Twelve kiosks a year need a smooth painted wall round the back and sides. With x from the centreline, y forward from the back face and heights from the ground, the outline runs through corners at (±601, 0), radius 100, and (±723, 425), radius 400, toward front corners at (±372, 1085); a front wall closes the rest. It is held by a floor at 90 mm and a top plate flush at 775 mm, and should hide the castors' mountings. An equipment plate spanning x -390 to 160 and heights 175 to 705, and a compressor spanning x 170 to 380 and heights 106 to 492, must come out at the back, between the door's stop angles, which reach 20 mm into the doorway from each side. Staff controls sit at x = 470: two 22 mm buttons at heights 700 and 620, and a mains inlet with a 27 x 47 mm body and screws 40 mm apart at 220.

The floor and top plate already give the shape, so 1 mm DC01 is enough, laser-cut flat and then rolled at four corners. Twelve a year wouldn't pay for a press tool.

I put each seam to the front wall 570 mm from the front corner. The 400 mm curve begins 16 mm later, so the joint is welded on flat sheet and is easy to dress. The blank is then about 2.37 m long and comes from a 2.5 m sheet.

The doorway is 800 x 560 mm. It leaves 15 mm above and below the plate. Between the angles 760 mm stay clear, from x -380 to 380, so the plate, 550 mm wide, is shifted at least 10 mm sideways on its way out. The compressor reaches 54 mm below the sill, which is at 160 mm, and must be lifted over it; its top then stands at 546 mm, below the doorway's upper edge at 720 mm. Its side at x 380 is in line with the angle's edge, so it too is shifted, a few millimetres toward the middle. The button holes are 22.3 mm and the inlet's opening 27.5 x 47.5 mm, all in the flat between the doorway and the rear curve. The lower edge is at 60 mm, which covers the castors' mountings. The doorway and the upper and lower edges get a 0.25 mm break, as hands pass there.

The model, in CadQuery:

```python
"""Rear skin. The back face lies on y = 610 and the front is toward -y; x runs to the right as seen from the front, and z is the height from the ground."""

from math import cos, radians, sin, tan
import cadquery as cq

DECK_Z = 800
FRONT_Y, FRONT_X, WIDE_Y = -475, 372, 185
BACK_Y = 610
FRONT_FLARE, REAR_TAPER = 28, 16
WIDE_R, BACK_R = 400, 100
WIDE_X = FRONT_X + (WIDE_Y - FRONT_Y) * tan(radians(FRONT_FLARE))
BACK_X = WIDE_X - (BACK_Y - WIDE_Y) * tan(radians(REAR_TAPER))
SKIN_T = 1
EDGE_BREAK = 0.25  # sheets that are too large to tumble have their cut edges brushed in the flat
SKIN_Z, SKIN_SEAM = 60, 570  # lower edge; from the front corner to the welded seam
TOP_T = 25
TOP_Z = DECK_Z - TOP_T
DOOR_W = 800
DOOR_H = 560
DOOR_Z = 440
STOP_AT = (470, 700)
RESET_AT = (470, 620)
INLET_AT = (470, 220)
PANEL_HOLE = 22.3  # for 22 mm buttons and lamps
CLEAR = {3: 3.4, 4: 4.5, 5: 5.5, 6: 6.6, 8: 9}


def both_sides(points):
    """The corners of an outline that is symmetric about the y axis, from those of its right half."""
    return points + [(-x, y) for x, y in reversed(points)]


def ahead_of_seams():
    """All that lies in front of the two seams between the skins."""
    s, c = sin(radians(FRONT_FLARE)), cos(radians(FRONT_FLARE))
    x, y = FRONT_X + SKIN_SEAM * s, FRONT_Y + SKIN_SEAM * c
    points = both_sides([(WIDE_X, FRONT_Y - 10), (x + 10 * c, y - 10 * s), (x - 10 * c, y + 10 * s)])
    return cq.Workplane("XY", origin=(0, 0, SKIN_Z)).polyline(points).close().extrude(TOP_Z - SKIN_Z)


def back_openings():
    """Cut-outs of the rear skin, in x and height."""
    back = cq.Workplane("XZ", origin=(0, BACK_Y, 0))
    door = back.center(0, DOOR_Z).rect(DOOR_W, DOOR_H).extrude(SKIN_T).edges("|Y").fillet(2)
    buttons = back.pushPoints([STOP_AT, RESET_AT]).circle(PANEL_HOLE / 2).extrude(SKIN_T)
    inlet = back.center(*INLET_AT).rect(27.5, 47.5).extrude(SKIN_T).edges("|Y").fillet(1)  # IEC C14 inlet with switch and fuse
    screws = back.center(*INLET_AT).pushPoints([(-20, 0), (20, 0)]).circle(CLEAR[3] / 2).extrude(SKIN_T)
    return [door, buttons, inlet, screws]


# The kiosk seen from above
skin = (
    cq.Workplane("XY", origin=(0, 0, SKIN_Z))
    .polyline(both_sides([(FRONT_X, FRONT_Y), (WIDE_X, WIDE_Y), (BACK_X, BACK_Y)]))
    .close()
    .extrude(TOP_Z - SKIN_Z)
    .edges("|Z").edges("<X or >X").fillet(WIDE_R)
    .edges("|Z").edges(">Y").fillet(BACK_R)
    .faces("|Z").shell(-SKIN_T)
    .cut(ahead_of_seams())
    .faces("|Z").edges().chamfer(EDGE_BREAK)
)

for opening in back_openings():
    skin = skin.cut(opening)

doorway = cq.selectors.BoxSelector(
    (-DOOR_W / 2 - 1, BACK_Y - SKIN_T - 1, DOOR_Z - DOOR_H / 2 - 1),
    (DOOR_W / 2 + 1, BACK_Y + 1, DOOR_Z + DOOR_H / 2 + 1),
)
skin = skin.faces("|Y").edges(doorway).chamfer(EDGE_BREAK)  # the doorway

result = skin
```
